- Carries a belt pulley's torque up to the base reducer of a robot arm. The arm's cables pass through it.
- Datum: face of the reducer's input, z downward.
- Reducer input: mouth 40, 2.5 deep, and six M3 threads on a 50 circle, outside 56.
- Surrounding bore 60 down to z 10.5.
- Bearing 40 × 52 × 7 at z 63.5 to 70.5, inner ring tight, pushed on from below.
- Pulley: bore 40, 14 wide, middle at z 83. Two M4 set screws lie in line, 3.2 above and below that middle. A boss of the same bore, 42 across, reaches from the pulley up to the bearing.
- A tube of 33 outside diameter, which turns only with the slow joint, stands in the middle and must not be touched.
- 2500 r/min, about 3 N m at peak.
- Closed, dry space; 150 a year.

The tube inside and the bearing outside settle the wall. A 35 mm bore runs 1 mm clear of the tube, and the 40 mm journal leaves 2.5 mm. Torsion is slight: 3,000 × 20 / 104,000 = 0.6 MPa. But the set screws press on only 2 mm of wall, so the shaft is steel C45, turned and blackened.

At the top, a 40 mm pilot and a flange of 56 × 5 meet the reducer. The shaft below it is 42.5 mm, which leaves 1 mm beside the heads of the six M3 screws.

At z 63.5 it steps down to 40.01 mm, a tight seat for the bearing, with a shoulder to stop it. The tight seat ends at z 70 and so carries 6.5 of the bearing's 7 mm. From z 70.5 on the shaft is eased to 39.97 mm, so the bearing slides on freely from the lower end as far as its seat, and the pulley until its boss meets the bearing. If the tight seat ran on 1 mm past the bearing, it could be 0.01 mm too large for the boss's 40 mm bore, and stop the boss over 1 mm short.

A flat, 0.5 mm deep and 13 mm long, takes both set screws. It ends with the shaft at z 90.

CAD program (CadQuery, mm):

```python
"""J1 shaft."""

import cadquery as cq

LEAD = 0.5  # lead-in chamfer of bores and spigots
J1_FACE = 124
CARRIER_Z = 58
CARRIER_T = 6
U32_IN_D, U32_IN_PCD, U32_IN_N = 56, 50, 6
T5_FACE = 14
J1_BELT = 41
SLIP, TIGHT, FLOAT = 0.03, 0.01, 0.5
J1_BEARING = (40, 52, 7)  # bearing 6808
LEDGE = 1  # under the bearing, in the plate that holds it
J1_SHAFT_D = 42.5
J1_SHAFT_BORE = 35
SHAFT_FLANGE = 5
J1_SHAFT_PILOT = 40  # in the mouth of the J1 unit's input
FLAT = 0.5  # depth of the flats under set screws
CLEAR = {3: 3.4, 4: 4.5, 5: 5.5}

J1_SHAFT_END = J1_FACE - J1_BELT + T5_FACE / 2
J1_COLLAR = J1_FACE - CARRIER_Z + CARRIER_T - LEDGE - FLOAT - J1_BEARING[2]

pilot_r = (J1_SHAFT_PILOT - SLIP) / 2
journal_r = (J1_BEARING[0] + TIGHT) / 2
pulley_r = (J1_BEARING[0] - SLIP) / 2
eased_z = J1_COLLAR + J1_BEARING[2] - LEAD  # eased from the bearing's lower face on, so that the pulley's boss reaches it

profile = [
    (J1_SHAFT_BORE / 2, -2),
    # A pilot with its lead-in
    (pilot_r - LEAD, -2),
    (pilot_r, -2 + LEAD),
    (pilot_r, 0),
    (U32_IN_D / 2, 0),
    (U32_IN_D / 2, SHAFT_FLANGE),
    (J1_SHAFT_D / 2, SHAFT_FLANGE),
    (J1_SHAFT_D / 2, J1_COLLAR),
    (journal_r, J1_COLLAR),
    # The end of a shaft beyond its bearing, eased for a pulley or gear
    (journal_r, eased_z),
    (pulley_r, eased_z + LEAD),
    (pulley_r, J1_SHAFT_END - LEAD),
    (pulley_r - LEAD, J1_SHAFT_END),
    (J1_SHAFT_BORE / 2, J1_SHAFT_END),
]

shaft = cq.Workplane("XZ").polyline(profile).close().revolve(360, (0, 0), (0, 1))

screw_holes = (
    cq.Workplane("XY", origin=(0, 0, SHAFT_FLANGE))
    .polarArray(U32_IN_PCD / 2, 0, 360, U32_IN_N)
    .circle(CLEAR[3] / 2)
    .extrude(-(SHAFT_FLANGE + 3))
)

flat = (
    cq.Workplane("XY")
    .box(2, J1_BEARING[0], 13, centered=(False, True, False))
    .translate((J1_BEARING[0] / 2 - FLAT, 0, J1_SHAFT_END - 13))
)

result = shaft.cut(screw_holes).cut(flat)
```
